- Keeps the two side plates of a pitching head parallel, with their inner faces 80 mm apart. Three do this together.
- Each end meets an 8 mm plate with a 6.6 mm hole for an M6 screw.
- Room: in the tightest place a guard lies 10 mm from the spacer's axis, and a spinning tread 12 mm.
- Load: a squeezed ball pushes the two wheels apart with an estimated 300 N. One wheel hangs on each plate, so the plates try to slide past each other, once a second.
- The head must come apart for wheel changes.
- 2,400 a year.

The spacer's length sets the plates' distance, so both ends are faced square to 80 mm. Bright 6061 bar needs no other turning than that, a 0.5 mm chamfer and the threads.

A diameter of 16 mm leaves 2 mm to the guard and 4 mm to the tread. A third of the 300 N bends each spacer, held at both ends, with 100 x 40 = 4,000 N mm. On a 16 mm bar with a 6 mm hole that is about 10 MPa.

The joint matters more than the bar. With the screw pulled to 6 kN, the end face, 15 mm across inside its chamfer, starts to open at about 13,000 N mm, so it stays shut with a factor of three.

Both ends are tapped M6, 16 mm deep, with the drill running on to 20 mm. An M6 x 20 screw reaches 12 mm into the aluminium, two diameters, which suits a thread that the depot will undo again and again.

CAD program (FreeCAD, mm):

```python
"""Cross spacer."""

import FreeCAD as App
import Part
from FreeCAD import Vector

PLATE_X = 40
CROSS_D = 16
SIDES = (-1, 1)


def holes(shape, d, places, reach):
    """Holes of diameter d through the given places, reach to either side of them."""
    tools = [Part.makeCylinder(d / 2, 2 * reach, p - Vector(0, 0, reach)) for p in places]
    return shape.cut(tools)


CROSS_TAP_L, CROSS_DRILL_L = 16, 20

spacer = Part.makeCylinder(CROSS_D / 2, 2 * PLATE_X, Vector(0, 0, -PLATE_X))
spacer = spacer.makeChamfer(0.5, [e for e in spacer.Edges if isinstance(e.Curve, Part.Circle)])
spacer = holes(spacer, 6, [Vector(0, 0, s * PLATE_X) for s in SIDES], CROSS_TAP_L)
spacer = holes(spacer, 5, [Vector(0, 0, s * PLATE_X) for s in SIDES], CROSS_DRILL_L)

result = spacer
Part.show(result)
```
